Wide tyres give a toy buggy its stance. This one is for the rear: 60 mm across, 30 mm wide, black, with both flanks in view. The rim is made of two halves that close inside the tyre. Each has a drum, 24.4 mm in radius at the flank and tapering by 1 degree toward the middle, where a 3 mm gap is left between them; three evenly spaced keys, 3 mm wide, cross that gap. The tyre has to grip a smooth floor under 22 N and stay put when a child twists it. Plan for 200,000 a year.

I choose a single band of moulded TPE. Its bore is 0.5 mm under the drums' radius, so it is stretched by 2 % and holds across its whole width. A bead 3 mm wide round the middle fills the gap between the rim halves, which lock it in as they close, and three gaps in it take the keys.

Pockets would save material and time, but they would show, since both flanks are in view. So the band stays solid, 6.1 mm thick, and I accept a cooling time of about a minute.

The shoulders have only a 1.6 mm radius, which keeps the tyre looking broad. From each side run 24 grooves, 1 mm deep and staggered. They narrow toward the middle, and the bore widens toward the flanks, so both mould halves draw straight off along the axle from a parting line round the middle of the tread.

The model, in FreeCAD:

```python
"""Rear tyre."""

import FreeCAD as App
import Part
from FreeCAD import Vector
from math import atan2, cos, pi, radians, sin, sqrt, tan

DRAFT = 1
WHEEL_R = 30
RIM_R = 24.4
TYRE_GRIP = 0.5
BEAD_W, BEAD_H = 3, 1.5  # the tyre's inner bead is caught between the drums' ends
PEGS, KEY_W = 3, 3  # PEGS is the number of the rim's keys, which stand in gaps of the bead
TREAD, CROWN = 1, 0.4
REAR_W = 30
REAR_SHOULDER = 1.6
REAR_GROOVES, REAR_GROOVE = 24, [(-1.7, 16), (1.7, 16), (1.5, 9.5), (0.4, 7), (0.2, 0.8), (-1, 0.8), (-1.2, 8)]

ORIGIN = Vector(0, 0, 0)
X_AXIS = Vector(1, 0, 0)
Z_AXIS = Vector(0, 0, 1)


def both_sides(points):
    """An outline from its half on the side of +y."""
    return [(x, -y) for x, y in points if y] + [(x, y) for x, y in points if y][::-1]


def turned(points):
    """A section of (radius, height) points, revolved about z."""
    outline = [Vector(x, 0, z) for x, z in points]
    return Part.Face(Part.makePolygon(outline + outline[:1])).revolve(ORIGIN, Z_AXIS, 360)


def tyre_ring(width, shoulder, under, side):
    """The tyre's outside, drawn in by under at the tread and by side at each flank."""
    radius, half = WHEEL_R - under, width / 2 - side
    fillet = max(shoulder - under, 0.6)

    # the crown's arc and the centre of the fillet between it and the flank
    crown_r = (half**2 + CROWN**2) / (2 * CROWN)
    crown_x = radius - crown_r
    fillet_z = half - fillet
    fillet_x = crown_x + sqrt((crown_r - fillet) ** 2 - fillet_z**2)
    angle = atan2(fillet_z, fillet_x - crown_x)
    middle = (angle + pi / 2) / 2

    tread_x, tread_z = crown_x + crown_r * cos(angle), crown_r * sin(angle)
    mid_x, mid_z = fillet_x + fillet * cos(middle), fillet_z + fillet * sin(middle)

    low_tread, high_tread = Vector(tread_x, 0, -tread_z), Vector(tread_x, 0, tread_z)
    low_flank, high_flank = Vector(fillet_x, 0, -half), Vector(fillet_x, 0, half)
    low_axis, high_axis = Vector(0, 0, -half), Vector(0, 0, half)
    section = Part.Wire([
        Part.Arc(low_tread, Vector(radius, 0, 0), high_tread).toShape(),
        Part.Arc(high_tread, Vector(mid_x, 0, mid_z), high_flank).toShape(),
        Part.LineSegment(high_flank, high_axis).toShape(),
        Part.LineSegment(high_axis, low_axis).toShape(),
        Part.LineSegment(low_axis, low_flank).toShape(),
        Part.Arc(low_flank, Vector(mid_x, 0, -mid_z), low_tread).toShape(),
    ])
    return Part.Face(section).revolve(ORIGIN, Z_AXIS, 360)


width = REAR_W
shoulder = REAR_SHOULDER
groove = REAR_GROOVE
count = REAR_GROOVES

bore = RIM_R - TYRE_GRIP
waist = bore - (width - BEAD_W) / 2 * tan(radians(DRAFT))

outline = [Vector(WHEEL_R, y, z) for y, z in groove]
cutter = Part.Face(Part.makePolygon(outline + outline[:1])).extrude(Vector(-3.5, 0, 0))
other = cutter.rotated(ORIGIN, X_AXIS, 180).rotated(ORIGIN, Z_AXIS, 180 / count)
grooves = [s.rotated(ORIGIN, Z_AXIS, i * 360 / count) for i in range(count) for s in (cutter, other)]

inside = turned(both_sides([(bore - BEAD_H, BEAD_W / 2), (waist, BEAD_W / 2), (bore, width / 2), (0, width / 2)]))
key = Part.makeBox(
    2 * BEAD_H, KEY_W, BEAD_W, Vector(waist - 0.1 - 2 * BEAD_H, -KEY_W / 2, -BEAD_W / 2)
)
keys = [key.rotated(ORIGIN, Z_AXIS, i * 360 / PEGS) for i in range(PEGS)]

# the seam of the inner ring is turned to lie under the tread, clear of the grooves
core = tyre_ring(width, shoulder, TREAD, 0.4).rotated(ORIGIN, Z_AXIS, 90 / count)

result = (
    tyre_ring(width, shoulder, 0, 0)
    .cut(grooves)
    .fuse(core)
    .cut(inside)
    .cut(keys)
    .removeSplitter()
)
Part.show(result)
```
